A robot's camera arm turns on a reducer at one side and on this stub at the other. Distances run outward from the arm plate's outer face, along the shoulder axis.

1. The arm plate is 6 mm thick, with a 20 mm hole and four M4 threads on a 33 mm circle.
2. A ball bearing 20 × 32 × 7 mm sits from 28.5 to 35.5 mm. Its inner ring is pressed on the stub.
3. The fixed frame plate ends at 42 mm. Beyond it an encoder disc with an 8 mm bore reaches 49 mm.
4. A fixed stop ring with a 48 mm bore surrounds the stub from 2 to 30 mm.
5. When the arm runs into its stop, the bearing loads the stub sideways with 2.5 kN.
6. Indoor use, twenty pieces a year.

The stop sets the strength. 2.5 kN at the bearing's middle acts 24 mm beyond the flange, so the neck sees 60 N m. At 23.5 mm diameter that is 47 MPa, which is low for C45 steel. Steel also gives the pressed bearing a hard seat.

The neck's 23.5 mm is also the shoulder for the bearing's inner ring. It is small enough to touch only that ring.

The flange is 44 mm across and 8 mm thick. It clears the stop ring by 2 mm all round and leaves room for four M4 screws. A spigot, 4 mm long, centres it in the plate's hole.

Beyond the bearing the stub drops to 8 mm and carries the encoder disc, so the arm's angle is read straight from the arm. All seats are turned from one bar. The four holes are drilled on the mill, and the surface is oiled.

The model, in CadQuery:

```python
"""Idler stub."""

import cadquery as cq

LINK_Y = 30
LINK_T = 6
LEAD = 0.4  # lead-in chamfer of turned edges
SLIP = 0.02
TIGHT = 0.01
CLEAR = {3: 3.4, 4: 4.5, 5: 5.5, 6: 6.6, 8: 9}
BEARINGS = {6004: (20, 42, 12), 6804: (20, 32, 7), 6803: (17, 26, 5), 6800: (10, 19, 5), 688: (8, 16, 5)}

UPRIGHT_Y = 66
UPRIGHT_T = 12
MOTOR_SHAFT_D = 8
IDLER_SPIGOT, IDLER_FLANGE, IDLER_PCD, IDLER_PROUD = 20, (44, 8), 33, 1.5  # the bearing stands out of its seat by the last


def turned(d, start, end, lead_faces=">Z"):
    """Round step from z = start to end, with a lead-in on the chosen end faces."""
    return (
        cq.Workplane("XY", origin=(0, 0, start))
        .circle(d / 2)
        .extrude(end - start)
        .faces(lead_faces)
        .edges()
        .chamfer(LEAD)
    )


bore, _, width = BEARINGS[6804]
gap = UPRIGHT_Y - LINK_Y - LINK_T
seat = gap - IDLER_PROUD

flange = (
    turned(IDLER_FLANGE[0], 0, IDLER_FLANGE[1], "<Z or >Z")
    .faces(">Z")
    .workplane()
    .polarArray(IDLER_PCD / 2, 45, 360, 4)
    .hole(CLEAR[4])
)

result = (
    flange
    .union(turned(IDLER_SPIGOT - SLIP, -4, 0, "<Z"))
    .union(turned(bore + 3.5, IDLER_FLANGE[1], seat))
    .union(turned(bore + TIGHT, seat, seat + width))
    .union(turned(MOTOR_SHAFT_D - SLIP, seat + width, gap + UPRIGHT_T + 7))
)
```
